- Foot plate of a side case in a walk-through air shower. The case stands on it and is anchored to the floor through it. The two cases face each other, turned half round.
- Datum: x = 0 at the long edge next to the chamber, y = 0 at mid-length.
- The case's outer walls stand on its rim: 250 mm in x, 1,000 mm in y, outside corners of 4 mm radius.
- Also standing on it: partitions across it at y = ±360 mm; a rail from x = 3 to 23 mm, y = ±330 mm; the chamber floor's side at x = 1 to 3 mm; a blower stand with feet at x = 34 to 209 mm, y = -232 to -212 mm and 157 to 177 mm.
- M10 floor anchors at x = 70 mm, y = ±305 mm.
- Load: half of a 400 kg machine, 400 × 9.81 / 2 = 1,962 N, plus 1,500 N from a heel on the chamber floor.
- Indoors, up to 85% humidity, floor wiped with 70% isopropanol.
- 600 a year.

The plate has to join everything that stands in the case and give the two anchors their places. The floor supports it over its whole area, so the load passes straight through and no folds or ribs are needed. It stays a flat blank, laser-cut from 2 mm sheet.

Stainless steel 304 withstands the humidity and the isopropanol that runs down to the floor, and it can be TIG-welded to the case walls.

The outline is 250 x 1,000 mm with 4 mm corners, the same as the walls' outside, so the welds run along flush edges.

The anchor holes are 12 mm. That leaves an M10 anchor 1 mm on every side for holes drilled slightly off in the floor. The opposite case is turned half round as a whole, so the same plate fits it. The holes lie at equal distances from mid-length, so either face of the plate can lie up.

The part in FreeCAD (millimetres):

```python
"""Sole. The origin is the middle of the underside, so the brief's x = 0 is x = -125 here."""

import FreeCAD as App
import Part
from FreeCAD import Vector

WIDTH = 1300
DEPTH = 1000
PASSAGE = 800
CASE_W = (WIDTH - PASSAGE) / 2
SHEET = 1
HEAVY = 2
LONG_BEND = 3  # inside radius of the upright folds in the case's outer walls
CORNER = LONG_BEND + SHEET
ANCHORS, ANCHOR_D = [(70, -305), (70, 305)], 12  # for M10 floor anchors


def holes(points, d, depth=4):
    """Round holes at points, reaching depth to either side of the XY plane."""
    return [Part.makeCylinder(d / 2, 2 * depth, Vector(x, y, -depth)) for x, y in points]


t = HEAVY
radius = CORNER
points = [(x - CASE_W / 2, y) for x, y in ANCHORS]
d = ANCHOR_D

plate = Part.makeBox(CASE_W, DEPTH, t, Vector(-CASE_W / 2, -DEPTH / 2, 0))
corners = [e for e in plate.Edges if e.BoundBox.ZLength > t / 2]
plate = plate.makeFillet(radius, corners)
plate = plate.cut(holes(points, d, t))

result = plate
Part.show(result)
```
